When one front wheel of the mower hits a bump, the narrow nose tries to roll against the wide tub behind it. Please design the brace that runs on each side from the nose to the tub's front corner.

Datum: x from the machine's middle, y rearward from the front steering axes, z from the ground.
- Nose: side wall at x 96, from z 178 up. The brace meets it at y 52.
- Tub: front wall at y 118, from z 275 up. The brace meets it at x 199, close to the tub's side.
- Top plate: underside at z 323.2, over the whole length.

The roll puts 760 N on the brace's outer end, upward on one side and downward on the other. All neighbours are weldable aluminium. It is exposed to rain and mud. Quantity: 600 a year.

This is a bracket that bends in its own plane, so a flat plate on edge does the work. It is laser cut from 6.35 mm 5052-H32, which welds to the aluminium around it, and is coated with the frame.

The distance between its two ends is 123 mm. The 760 N at the tub's end therefore bends it most at the nose, with 93 N·m. There it is 83 mm high, which gives 6.35 × 83² / 6 = 7,300 mm³ and 13 N/mm². Towards the tub the moment falls, so the lower edge rises until the plate is 48 mm high, just the height of the tub's front wall.

The long upper edge is straight and lies under the top plate, which works with it as a flange. The ends are cut square. Since the plate runs at an angle, one edge of each end touches its wall and the weld fills the wedge. The plate has no holes or bends, so one shape serves both sides.

The model, in FreeCAD:

```python
"""Nose gusset. Stands under the top plate, and leads the front axle's moment into the tub's side.

Drawn flat: x along the plate from the nose, y up from the ground, z through its thickness."""

import math
import FreeCAD as App
import Part
from FreeCAD import Vector

T_PLATE = 4.76
T_THICK = 6.35
DECK_Z = 328
TUB_X = 210
TUB_FRONT = 118
TUB_HIGH = 275
TUB_TOP, TUB_IN = DECK_Z - T_PLATE, TUB_X - T_PLATE
NOSE_X = 96
GUSSET_ENDS = ((NOSE_X, 52), (TUB_IN - 6, TUB_FRONT))  # x, y: a diagonal from each side of the nose to the tub's corner


def plate(points, thickness):
    """A flat piece on z = 0."""
    outline = Part.makePolygon([Vector(x, y, 0) for x, y in [*points, points[0]]])
    return Part.Face(outline).extrude(Vector(0, 0, thickness))


length = math.dist(*GUSSET_ENDS)

result = plate([(0, TUB_TOP), (0, 240), (length, TUB_HIGH), (length, TUB_TOP)], T_THICK)
Part.show(result)
```
